Pushrods move the flaps, ailerons and elevator of a drone, and this lever turns their push into rotation. One design must serve all five surfaces, so 100 are needed a year. The rod ends in a ball on an M2 screw, whose axis lies level across the flight direction, 44 mm above the surface's top face; the ball's centre lies 6 mm to one side of the slot's middle line. The surface is foam wrapped in thin film, 4.7 to 9.9 mm thick at this place, with a slot 20 x 3 mm cut through the foam along the flight direction, its middle 9 mm behind the ball. The hinge line is 11 to 16 mm ahead of the ball. A stalled servo loads the lever with up to 2.9 N m about the hinge, either way, outdoors in rain.

The lever bends in the plane of the rod, so it is a flat blade of 3 mm, 32 mm long at the foot and narrowing to a 10 mm eye round the ball's screw. At 2.9 N m the rod pushes square to the lever with about 2,900 / 44 = 66 N. Where the taper changes, 24 mm below the ball, the blade is 17 mm long: 66 x 24 / 145 mm³ = 11 MPa. The ball's 6 mm offset twists the neck with about 15 MPa of shear; PA12 bears both.

Foam cannot hold a thin blade, so a foot of 48 x 30 x 3 mm spreads the load over the skin. One of 34 x 14 mm would be too small for a stalled servo: 2,900 N mm on a section of 14 x 34² / 6 = 2,700 mm³ presses one end into the foam and lifts the other with 1.1 MPa, and light foam yields at about 0.2 to 0.5 MPa. The hinges of flaps and ailerons run 26° aslant, mirrored from left to right, and square front corners would reach 2 mm across the flap's hinge; so both corners are cut back, which leaves a front edge of 8 mm. The section is then about 9,600 mm³ and the load 2,900 / 9,600 = 0.30 MPa, which the denser of these foams bear. The hinge tape's designer is asked to widen the notch for the foot from 18 to 34 mm, or the foot lands on the tape. A peg below it, 19.8 x 2.8 mm and 6 mm deep, fills the slot with glue and stops the foot from sliding. On the thinnest surface the peg has to be trimmed.

Both M2 holes are 2.2 mm; the second, 11 mm lower, allows a shorter lever. A small round nub stands on the front edge. Foot, blade and peg are printed in one from nylon powder.

The part in build123d (millimetres):

```python
"""Horn. The origin is the middle of the foot's front edge, on the surface's top face; x runs aft, z up, and the ball is at x = 8."""

from build123d import *

FIT = 0.2
M2_CLEAR = 2.2
HORN_H, HORN_FOOT, HORN_T, HORN_BALL_X = 44, 34, 3, 8  # HORN_FOOT places the blade's rear end and, at its half, the peg
FOOT_OUTLINE = [(0, 4), (6, 15), (48, 15)]  # x, half width; the front corners keep clear of a slanting hinge on either side
HORN_NUB = (1, 25, 4)  # x, z, radius
HORN_PEG = (20, 6)  # length, depth

with BuildPart() as horn:
    with BuildSketch(Plane.XZ):
        with Locations((HORN_BALL_X, HORN_H)):
            Circle(5)
        with Locations(HORN_NUB[:2]):
            Circle(HORN_NUB[2])
        Polygon((1, 0), (HORN_FOOT - 1, 0), (HORN_BALL_X + 11, HORN_H * 0.45), (HORN_BALL_X + 4.8, HORN_H), (HORN_BALL_X - 4.8, HORN_H), align=None)
        with Locations((HORN_BALL_X, HORN_H), (HORN_BALL_X + 1, HORN_H - 11)):
            Circle(M2_CLEAR / 2, mode=Mode.SUBTRACT)
    extrude(amount=HORN_T / 2, both=True)
    with BuildSketch() as foot:
        Polygon(*[(x, -half) for x, half in FOOT_OUTLINE], *reversed(FOOT_OUTLINE), align=None)
        fillet(foot.vertices(), 4)
    extrude(amount=3)
    with BuildSketch(), Locations((HORN_FOOT / 2, 0)):
        SlotOverall(HORN_PEG[0] - FIT, HORN_T - FIT)
    extrude(amount=-HORN_PEG[1])

result = horn.part
```
